Hard side piece of a hip belt. One piece must serve both hips, turned over. Datum: on the inner rim, 1.2 mm behind its front end; x along the belt, y up, z outward. The rim curves round the body at 164 mm radius. The pod's end face runs from x −1.8 at z 0 to x −16.7 at z 12.

- Steel tongue, 22 wide, outer face at z 5.1; 2.2 mm tapping screws at x 1 and 11, y ±6.5.
- Shoulder-strap loop, 3 mm thick, its 12 mm neck leaning 19° backward out over the wing's edge, outer face at z 1, turning on a 2.9 mm tapping screw at x 33, 12 mm above the middle.
- Webbing, 38 wide, hemmed round a steel clamp with M2.5 threads 26 apart. They lie 9 mm past the 31° point of the curve, the cloth's outer face 3.5 mm off the rim line.
- Two 1.6 mm battery leads run through from end to end.
- A cover with 2 mm pegs at (22, 4) and (76, −6).

Belt pull 100 N, strap 10 N. Outdoors. 4,000 a year.

A curved, hollow piece with this many fixing points is a moulding. I choose PC-ABS for its toughness, with a 1.8 mm wall.

The section is an arched shell, 48 mm high and 12 mm deep, open toward the body so that leads, tongue and loop go in from there. Four bosses with 1.75 mm pilot holes take the tongue, 25 N of belt pull to each screw.

Because the wing is turned over for the other hip, it has two loop bosses, at y ±12, and notches for the loop in both edges. Only one of each is used. Boss and shell together are only 6.5 mm thick there, so the loop's pilot holes are 5.5 mm deep and leave 1 mm of shell; at 7.1 mm they would break out under the cover. A 9.5 mm screw through the 3 mm loop would end level with the outer face, where a slightly long one lifts the cover. I therefore ask the strap loop's designer for a screw 8 mm long, which goes 5 mm into the boss. That is a usual length among tapping screws for plastics, though not among those for sheet metal.

Past the end wall a flat 2 mm deck carries straight on. The webbing's clamp is screwed up against it through two 2.8 mm holes, drilled after moulding because they lie at 31° to the mould's opening. A 28 × 24 mm hatch under the cover gives access to the leads, and a 6 × 5 mm opening cut through at the end wall lets them out.

The model, in CadQuery:

```python
"""Wing."""

import math
import cadquery as cq

ARM_END = 20  # how far out the end face of the pod's arm lies, which the wing carries on
WALL = 1.8
PEG_HOLE = 2.3
LATCH_Y = 29
TONGUE_T = 1.5
TONGUE_KNEE = 21.5
TONGUE_Y = LATCH_Y + 0.1 + TONGUE_T / 2
WING_ROOT, WING_HEADING, WING_RADIUS, WING_SWEEP, WING_END = (21, 36), 50, 164, 31, 84
WING_SECTION = [(24.2, -3, 0), (23.5, 6, 3), (18, 9.5, 8), (0, 13, 50), (-18, 9.5, 8), (-23.5, 6, 3), (-24.2, -3, 0)]
ROOT_SEAM_X, ROOT_SEAM_W, ROOT_SEAM_DEPTH = 1.8, 1, 0.3
COVER_PEGS = [(22, 4), (76, -6)]
TONGUE_SCREWS = [(x, y) for x in (1, 11) for y in (6.5, -6.5)]
DECK_Z, DECK_T, DECK_L, DECK_SCREW = 3.5, 2, 16, (9, 13)
LOOP_X = 33
LOOP_Y = 12
LOOP_Z = -2
LOOP_T = 3
END_TILT = 87  # the end walls' normal, in degrees from upright


def prism(x0, x1, y0, y1, z0, z1, draft=0, radius=0, place=cq.Location((0, 0, 0))):
    """A rectangle with rounded corners at z0, drawn to z1 and narrowing by its draft."""
    sketch = cq.Sketch().rect(x1 - x0, y1 - y0)
    if radius:
        sketch = sketch.vertices().fillet(radius)
    plane = cq.Plane(place * cq.Location(((x0 + x1) / 2, (y0 + y1) / 2, z0)))
    return cq.Workplane(plane).placeSketch(sketch).extrude(z1 - z0, taper=draft)


def rod(d, start, length, draft):
    """An upright cone, narrowing by its draft."""
    end_radius = d / 2 - length * math.tan(math.radians(draft))
    return cq.Solid.makeCone(d / 2, end_radius, length, cq.Vector(*start), cq.Vector(0, 0, 1))


def above(place):
    """All that lies on the upper side of a plane."""
    return cq.Workplane(cq.Plane(place)).rect(400, 400).extrude(200)


ARM_IN_WING = cq.Location((WING_ROOT[0], 0, -WING_ROOT[1]), (0, WING_HEADING, 0)).inverse
KNEE_IN_WING = (ARM_IN_WING * cq.Location((TONGUE_KNEE, 0, -TONGUE_Y))).toTuple()[0]


def on_wing(angle):
    return cq.Location((0, 0, -WING_RADIUS), (0, angle, 0)) * cq.Location((0, 0, WING_RADIUS))


DECK = on_wing(WING_SWEEP)


def section(depth):
    """The wing's section, less so much all round."""
    points = [cq.Vector(y, z) for y, z, _ in WING_SECTION]
    wire = cq.Workplane("YZ")
    for k, (p, (_, _, radius)) in enumerate(zip(points, WING_SECTION)):
        back = (points[k - 1] - p).normalized()
        on = (points[(k + 1) % len(points)] - p).normalized()
        a, b = cq.Vector(-back.y, back.x), cq.Vector(on.y, -on.x)
        q = p - (a + b) * (depth / (1 + a.dot(b)))
        if radius:
            r, half = radius - depth, back.getAngle(on) / 2
            start, end = (q + way * (r / math.tan(half)) for way in (back, on))
            middle = q + (back + on).normalized() * (r / math.sin(half) - r)
            wire = wire.lineTo(start.x, start.y).threePointArc((middle.x, middle.y), (end.x, end.y))
        else:
            wire = wire.lineTo(q.x, q.y) if k else wire.moveTo(q.x, q.y)
    return wire.close().val()


def wing_arc(depth):
    """The wing's section, less so much all round, swept along the belt up to its end wall."""
    wire = section(depth)
    arc = cq.Solid.makeLoft([wire.moved(on_wing(angle)) for angle in range(-12, 39, 10)])
    return cq.Workplane(obj=arc).cut(above(cq.Location((WING_END - depth, 0, -15), (0, END_TILT, 0))))


tongue_z = KNEE_IN_WING[2] + TONGUE_T / 2
bosses = [((x, y, tongue_z), 5, 1.75, 5.5) for x, y in TONGUE_SCREWS] + [((LOOP_X, y, LOOP_Z + LOOP_T), 6, 2.3, 5.5) for y in (LOOP_Y, -LOOP_Y)]  # the loop's holes end 1 mm under the outer face

seam = prism(ROOT_SEAM_X - ROOT_SEAM_W / 2, ROOT_SEAM_X + ROOT_SEAM_W / 2, -30, 30, 1, 20).cut(wing_arc(ROOT_SEAM_DEPTH))

deck_end = DECK * cq.Location((DECK_L, 0, DECK_Z), (0, END_TILT - WING_SWEEP, 0))
deck = prism(-12, DECK_L + 1, -22, 22, DECK_Z, DECK_Z + DECK_T, 3, 4, DECK).cut(above(deck_end))
under_deck = prism(-12, 40, -20.5, 20.5, -10, DECK_Z, place=DECK)

cavity = wing_arc(WALL)
for seat, d, _, _ in bosses:
    cavity = cavity.cut(cq.Workplane(obj=rod(d, seat, 12, -1)))

inside_belt = cq.Workplane("XZ", origin=(0, 0, -WING_RADIUS)).circle(WING_RADIUS).extrude(60, both=True)
wing_root = ARM_IN_WING * cq.Location((ARM_END + 0.2, 0, 0), (0, 90, 0))

wing = (
    wing_arc(0)
    .cut(seam)
    .union(deck)
    .cut(cavity)
    .cut(inside_belt)
    .cut(under_deck)
    .intersect(above(wing_root))
)
for seat, _, pilot, depth in bosses:
    wing = wing.cut(cq.Workplane(obj=rod(pilot, seat, depth, 0.5)))

# Notches for the strap's loop, the hatch over the battery lead, and the lead's way out
for y0, y1 in ((17, 30), (-30, -17)):
    wing = wing.cut(prism(LOOP_X - 4, LOOP_X + 12, y0, y1, -10, LOOP_Z + LOOP_T + 0.1, 1))
wing = wing.cut(prism(42, 70, -12, 12, -16, 14, 1, 4))
wing = wing.cut(prism(WING_END - 3, WING_END + 3, -2.5, 2.5, -26, 0, 1, 1))
wing = wing.cut(cq.Workplane("XY", origin=(0, 0, -20)).pushPoints(COVER_PEGS).circle(PEG_HOLE / 2).extrude(40))

deck_top = cq.Workplane(cq.Plane(DECK * cq.Location((0, 0, DECK_Z + DECK_T))))
deck_screws = deck_top.pushPoints([(DECK_SCREW[0], side * DECK_SCREW[1]) for side in (1, -1)]).circle(1.4).extrude(-(DECK_T + 1))

result = wing.cut(deck_screws)
```
